Four small runners on a sliding glass pane keep it from tilting and jamming when a user lifts it at one end only.

- The pane is 5 mm thick, 1423.5 mm wide and 560 mm high, with 2 mm corner radii. Runners sit on its vertical edges, near the corners.
- Beside each edge, 2.5 mm away, is the smooth wall of a PVC guide.
- The pane's weight is balanced; a hand moves it with up to 23 N, 408 mm from the middle.
- On the glass, near the top corners, a rope clamp begins 4.8 mm from the edge.
- No bare glass may touch the guide, and the runners should work dry for years.
- Two panes per cabinet, 3200 runners a year.

A hand off-centre turns the pane with 23 x 0.408 = 9.4 N m. Two runners at opposite corners resist it, about 506 mm apart in height, with 19 N each. The pane would lock only at a friction coefficient above 506 / (2 x 408) = 0.62; dry PA6 on PVC stays well under that.

The shape is a U that slips over the glass edge and is bonded there. 5 mm float glass may measure 4.8 to 5.2 mm, so thick glass would be up to 0.2 mm too wide for a slot of 5.0 mm, and the adhesive would have no room. I therefore make the slot 5.4 mm wide, with legs 2 mm thick; that leaves 0.1 to 0.3 mm for adhesive on each face. The U's back is 2 mm thick, which leaves 0.5 mm to the guide. With play on both sides the pane can tilt by about 0.1°. The legs lap the glass by 4.5 mm, enough to hold the adhesive while they clear the clamp by 0.3 mm.

A length of 50 mm spreads the load along the wall. As the section is constant, I saw the runners from a PA6 profile and tumble them to take off the burrs.

The model, in CadQuery:

```python
"""Shoe. Slides on the far wall of the guide, and keeps a pane that is lifted by one pull square."""

import cadquery as cq

GLASS = 5
SHOE_L = 50
SHOE_WALL = 2
SHOE_LEG = 4.5
SHOE_BOND = 0.2  # adhesive on each face; the glass may measure 4.8 to 5.2


def shoe_section():
    """The pane's edge lies on the y axis."""
    y = GLASS / 2 + SHOE_BOND
    half = [(0, y), (-SHOE_LEG, y), (-SHOE_LEG, y + SHOE_WALL), (SHOE_WALL, y + SHOE_WALL)]
    return half + [(a, -b) for a, b in half[::-1]]


shoe = cq.Workplane("XY").polyline(shoe_section()).close().extrude(SHOE_L / 2, both=True)

result = shoe
```
